Input shaft for a belt axis, 500 a year, up to 5 N m and 3,125 rpm. Positions are from the belt's middle plane, positive toward the motor.

- A toothed pulley, 21 mm wide with a 17 mm bore and a 5 mm keyway, sits centred on zero. Its belt, whose back runs at 15.9 mm radius, must be kept from wandering off on the motor side; a separate ring does this on the other side and shares the 17 mm seat, out to -12.4 mm.
- 6202 bearings, 15 mm bore, lie from 12.4 to 23.4 mm on both sides.
- A lip seal runs on 15 mm diameter between 25 and 30 mm.
- The motor coupling needs 12 mm diameter from 32.5 to 48 mm, with a 4 × 12 mm key.

The belt pulls at the middle with up to 890 N. Everything must pass through a 35 mm bore with the bearings on. The air is dry and dusty.

Two sections matter. At the coupling, the keyway leaves 9.5 mm of the 12, and 5 N m gives 16 × 5,000/(π × 9.5³) = 30 MPa. Under the pulley, 445 N at 17.9 mm from each bearing's middle bends a 14 mm core with 32 × 7,970/(π × 14³) = 30 MPa. Plain C45 is ample.

The shaft is turned from each end, keywayed, ground on its seats and nickel plated against rust. It is 71.4 mm long and ends flush with the far bearing.

The belt flange on the motor side is part of the shaft: 34 mm across, which passes the 35 mm bore and stands 1.1 mm above the belt's back. The pulley is pressed up against it, so the flange also sets the pulley's place. A 20 mm shoulder behind it meets only the bearing's inner ring.

The pulley seat is 17.02 mm, a press in the 17 mm bore, with a 5 × 14 mm key. Journals are 15.01 mm.

The model, in CadQuery:

```python
"""Drive shaft."""

import cadquery as cq

LEAD = 0.3  # bevel at the end of the pulley's seat
FIT = 0.02  # the pulley's seat is this much over its bore, and each keyway this much under its key
BEAM_W = 60
PULLEY_W, RIM_BEVEL, RIM_FLARE = 21, 1.2, 0.3  # between the pulley's two flanges, and their lead-in
SEAL_T = 5
CLIP_GROOVE_W = 1.6
DRIVE_BEARING, JOURNAL_D = (15, 35, 11), 15.01  # 6202 on k6 journals
CLIP_X = BEAM_W / 2 - SEAL_T - CLIP_GROOVE_W
SHOULDER_X, SHOULDER_D = CLIP_X - DRIVE_BEARING[2], 20
PULLEY_BORE, RIM_D, RIM_T = 17, 34, 1.4  # the flanges pass through the housing's bore
PULLEY_SEAT_D = PULLEY_BORE + FIT
COLLAR_X, SHAFT_X, SHAFT_D, SHAFT_LEAD = 32.5, 48, 12, 0.5
SHAFT_KEY, KEY_X = (4, 12, 2.5), 40.5  # DIN 6885 A: width, length, depth in the shaft
PULLEY_KEY = (5, 14, 3)
KEYWAYS = [(KEY_X, SHAFT_D, SHAFT_KEY), (0, PULLEY_BORE, PULLEY_KEY)]


def rim_profile(d, thickness):
    """(from the belt's middle, radius) over a pulley's flange, from the belt's side outward."""
    face = PULLEY_W / 2
    return [(face, d / 2 - RIM_BEVEL), (face + RIM_FLARE, d / 2), (face + thickness, d / 2)]


def drive_rim():
    """Either flange of the drive pulley, with the hub that meets the bearing's inner ring."""
    return rim_profile(RIM_D, RIM_T) + [(PULLEY_W / 2 + RIM_T, SHOULDER_D / 2), (SHOULDER_X, SHOULDER_D / 2)]


def shaft_profile():
    """(x, radius) from the blind end to the keyed end. The pulley is pressed up against the shaft's own flange."""
    journal, seat, end, c = JOURNAL_D / 2, PULLEY_SEAT_D / 2, SHAFT_D / 2, SHAFT_LEAD
    return [(-CLIP_X, journal - c), (c - CLIP_X, journal), (-SHOULDER_X, journal), (-SHOULDER_X, seat - LEAD), (LEAD - SHOULDER_X, seat), (PULLEY_W / 2, seat),
            *drive_rim(), (SHOULDER_X, journal), (COLLAR_X - c, journal), (COLLAR_X, journal - c), (COLLAR_X, end), (SHAFT_X - c, end), (SHAFT_X, end - c)]


result = (
    cq.Workplane("XY")
    .polyline([(-CLIP_X, 0), *shaft_profile(), (SHAFT_X, 0)])
    .close()
    .revolve(360, (0, 0, 0), (1, 0, 0))
)
for x, d, (width, length, depth) in KEYWAYS:
    keyway = (
        cq.Workplane("XY", origin=(x, 0, d / 2 - depth))
        .slot2D(length, width - FIT)  # P9
        .extrude(width)
    )
    result = result.cut(keyway)
```
